The cutting head of a sewer hammer needs a pilot drill at its centre. The same part holds the head on the piston rod. Datum: the front face of the head's boss.

- Boss: 48 mm across, with a through hole of 25 mm.
- Rod: its end lies 27 mm behind the datum and has an M24 thread, 36 mm deep.
- The head sits on a taper and has to be drawn on with about 145 kN. The part is tightened from the front.
- The longest teeth round it reach 31 mm ahead of the datum. The pilot must lead them by at least 10 mm.
- Cutting edges: two bought carbide tips, 16 × 14.5 × 4 mm.
- Load: blows of up to 25.1 kN along the axis, about 1,000 a minute, in concrete and wet grit.
- 40 a year, and spares.

As this is a highly loaded screw as well as a drill, its strength comes first. To pull 145 kN, an M24 thread needs 145 kN × 0.2 × 24 mm, or about 700 N m. That puts some 410 MPa on its 353 mm², with torsion on top. 42CrMo4 hardened right through to 34 HRC bears it. The carbide is copper-brazed first, since brazing would soften a hardened bit.

The bit is turned with its thread, which reaches 30 mm into the rod. A body of 36 mm bears on the boss. Its front is milled to a blade 16 mm thick and 26 mm long, which a socket grips for tightening.

Two seats, 4 mm deep, hold the tips, which lead the other teeth by 18 mm. Their outer ends are 39 mm apart along the blade, but their faces lie 8 mm off the axis. So they cut 2 × √(19.5² + 8²) = 42.2 mm, and the body runs 3.1 mm clear. A notch 9 mm deep frees the centre, where nothing would cut. The tips' edges slope back 5 mm toward the centre, so the notch has to be wide as well. If it were 18 mm wide at its mouth, the steel between about 6 and 12 mm from the axis would stand up to 1.5 mm ahead of the carbide and take the blows. At 28 mm, the carbide leads the steel by at least 1 mm.

CAD program (CadQuery, mm):

```python
"""Centre bit.

Stations (names in _X) run along the axis toward the rod, with the front face of the boss at -19.
The solid has its front end at Z = 0 and its thread toward +Z, so the face of the boss is at Z = 47.
"""

import cadquery as cq

ROD_X = 8
BOSS_X = -19
BIT_X = -66
BIT_D = 36
BIT_BLADE = 16
BIT_BLADE_L = 26
BIT_NOTCH = 9
BIT_NOTCH_W = 28  # at its mouth, so that the carbide leads the steel all along its sloping edges
BIT_SEAT_R = 2
BIT_SEAT_L = 14
BIT_SEAT_CORNER = 3
BIT_TIP_T = 4
BIT_THREAD = 24
BIT_THREAD_L = 30

boss = BOSS_X - BIT_X
length = ROD_X + BIT_THREAD_L - BIT_X

# What the turned piece is revolved from
bit = (
    cq.Workplane("XZ")
    .lineTo(BIT_D / 2, 0)
    .lineTo(BIT_D / 2, boss - 1)
    .lineTo(BIT_D / 2 - 1, boss)
    .lineTo(BIT_THREAD / 2 + 1, boss)
    .tangentArcPoint((BIT_THREAD / 2, boss + 1), relative=False)
    .lineTo(BIT_THREAD / 2, length - 2)
    .lineTo(BIT_THREAD / 2 - 2, length)
    .lineTo(0, length)
    .close()
    .revolve(360, (0, 0), (0, 1))
)

# Flats of the blade
flats = (
    cq.Workplane("XY")
    .pushPoints([(0, (BIT_BLADE + BIT_D) / 2), (0, -(BIT_BLADE + BIT_D) / 2)])
    .box(2 * BIT_D, BIT_D, 2 * BIT_BLADE_L)
)

notch = (
    cq.Workplane("XZ")
    .polyline([(-BIT_NOTCH_W / 2, 0), (BIT_NOTCH_W / 2, 0), (0, BIT_NOTCH)])
    .close()
    .extrude(BIT_BLADE, both=True)
)

# Seats of the carbide tips, one on each side of the blade
seat = (
    cq.Workplane("XY")
    .box(BIT_D, BIT_D, BIT_SEAT_L, centered=False)
    .edges("|Z")
    .fillet(BIT_SEAT_CORNER)
    .translate((BIT_SEAT_R, BIT_TIP_T - BIT_BLADE / 2 - BIT_D, 0))
)

result = (
    bit.cut(flats)
    .cut(notch)
    .cut(seat)
    .cut(seat.rotate((0, 0, 0), (0, 0, 1), 180))
)
```
